A robot's hollow cast upper arm has two cable windows that need closing, each 56 mm wide, running from 205 to 375 and from 445 to 615 mm from the shoulder axis. The cover lies on a flat seat between the arm's raised rims, which stand about 180 mm apart at 145, 122 at 500 and 130 at 680. Customers also fix a 25 mm tool hose along it, with clamps and brackets of their own on M6 screws, in positions we can't foresee. The cover must be earthed to the casting, and it comes off whenever the cables are serviced. It works indoors in dust and oil mist; 40 are needed a year.

A flat 5 mm plate of 5052 does this, laser cut, with its holes finished in a jig and then anodised black. It is 576 mm long, 168 wide at the shoulder end and 122 at the other, with hollow sides that follow the rims. Eight countersunk M6 screws hold it, so no head catches the hose.

For the customer's clamps there are sixteen tapped M6 holes in groups near both ends and along the middle. The four along the middle, at 284 and 534 mm, open into the cable windows, and left open they would let in dust and oil mist when no clamp uses them. Each cover therefore leaves with M6 x 5 set screws in these four, set in medium thread locker. Five millimetres gives an M6 five turns of thread, enough for a hose clamp but not for a loaded bracket, so four 11 mm holes take press-in steel nuts. In a plain hole only the knurl would hold the nut, and a bracket that pulls outward could draw it out. Each nut therefore has a head and is pressed in from below, where the head fills a counterbore 14 mm wide and 2 deep, flush with the underside.

The nuts and the other twelve tapped holes stand over solid casting. A screw that reaches more than 5 mm into the plate there lifts the cover off its seat and leaves the clamp loose, so that limit is laser-marked beside them on the anodised plate, and the customer's instructions repeat it.

Anodising insulates. Two further M5 screws therefore sit in countersinks left bare, and earth the plate to the arm.

The model, in OpenSCAD:

```openscad
// Arm cover.

$fn = 96;
eps = 0.01;

COARSE_STEPS = 48;  // segments in each arc of the outline

function both_sides(points) = [for (p = points, side = [1, -1]) [p[0], side * p[1]]];

// A list of circles on the -y side, from left to right, completed across the x axis.
function mirrored(lower_half) = concat(
    lower_half,
    [for (i = [len(lower_half) - 1 : -1 : 0])
        let (c = lower_half[i]) if (c[1] != 0) [c[0], -c[1], c[2]]]
);

function direction(a, b) = atan2(b[1] - a[1], b[0] - a[0]);

// The points of a counter-clockwise outline of touching circles [x, y, r]; r is negative at a hollow.
function outline(circles) = [
    for (k = [0 : len(circles) - 1])
        let (
            n = len(circles),
            c = circles[k],
            come = direction(c, circles[(k + n - 1) % n]),
            leave = direction(c, circles[(k + 1) % n]),
            ccw = (leave - come + 720) % 360,
            turn = c[2] > 0 ? ccw : ccw - 360
        )
        for (i = [0 : COARSE_STEPS - 1])
            let (a = come + turn * i / COARSE_STEPS)
            [c[0] + abs(c[2]) * cos(a), c[1] + abs(c[2]) * sin(a)]
];

M5_CLEARANCE = 5.5;
M6_CLEARANCE = 6.6;

COVER_T = 5;
COVER_HALF = [84, 61];  // half widths at its ends
COVER_WAIST_R = 2750;  // radius of its hollow sides
COVER_ENDS = [[124, 137], [700, 695]];  // x of each end at its lobes and in its middle
COVER_LOBE = 19;
COVER_SCREWS = both_sides([[149, 60], [324, 45], [499, 40], [675, 40]]);
COVER_BOND_SCREWS = [[199, 36], [624, 36]];  // in bare countersinks, they earth the anodised cover
COVER_CLAMP_THREADS = both_sides([for (x = [149, 169, 189, 284, 534, 635, 655, 675]) [x, 22.5]]);  // for the tool hose's clamps; set screws M6 x 5 shut those at 284 and 534
CLAMP_THREAD = 6;
COVER_INSERTS = both_sides([[179, 40], [644, 40]]);  // flush steel nuts for the hose's brackets
INSERT_D = 11;  // outside
INSERT_HEAD = [14, 2];  // counterbore from below for the nut's head, which holds against an outward pull: diameter, depth

// The circle [x, y, r] that hollows an end between its lobes; way points out of the cover.
function hollow(lobe, mid, way) =
    let (
        reach = way * (mid - lobe[0]),
        r = (lobe[1] * lobe[1] + reach * reach - COVER_LOBE * COVER_LOBE) / (2 * (COVER_LOBE - reach))
    )
    [mid + way * r, 0, -r];

// Waisted, with a lobe at each corner and hollow ends.
module cover_outline() {
    a = [COVER_ENDS[0][0] + COVER_LOBE, COVER_LOBE - COVER_HALF[0], COVER_LOBE];
    b = [COVER_ENDS[1][0] - COVER_LOBE, COVER_LOBE - COVER_HALF[1], COVER_LOBE];
    chord = norm(b - a);
    far = COVER_WAIST_R + COVER_LOBE;
    sag = sqrt(far * far - chord * chord / 4) / chord;
    waist = [
        (a[0] + b[0]) / 2 + (b[1] - a[1]) * sag,
        (a[1] + b[1]) / 2 - (b[0] - a[0]) * sag,
        -COVER_WAIST_R
    ];
    polygon(outline(mirrored([
        hollow(a, COVER_ENDS[0][1], -1), a, waist, b, hollow(b, COVER_ENDS[1][1], 1)
    ])));
}

module through_hole(d) {
    translate([0, 0, -eps])
        cylinder(d = d, h = COVER_T + 2 * eps);
}

// Clearance hole with a 90 degree countersink in the top face.
module countersunk_hole(d, size) {
    head = 2.24 * size;
    sink = (head - d) / 2;
    through_hole(d);
    translate([0, 0, COVER_T - sink])
        cylinder(r1 = d / 2, r2 = head / 2 + eps, h = sink + eps);
}

module insert_hole() {
    through_hole(INSERT_D);
    translate([0, 0, -eps])
        cylinder(d = INSERT_HEAD[0], h = INSERT_HEAD[1] + eps);
}

module cover() {
    difference() {
        linear_extrude(COVER_T) cover_outline();
        for (p = COVER_SCREWS) translate(p) countersunk_hole(M6_CLEARANCE, 6);
        for (p = COVER_BOND_SCREWS) translate(p) countersunk_hole(M5_CLEARANCE, 5);
        for (p = COVER_CLAMP_THREADS) translate(p) through_hole(CLAMP_THREAD);
        for (p = COVER_INSERTS) translate(p) insert_hole();
    }
}

cover();
```
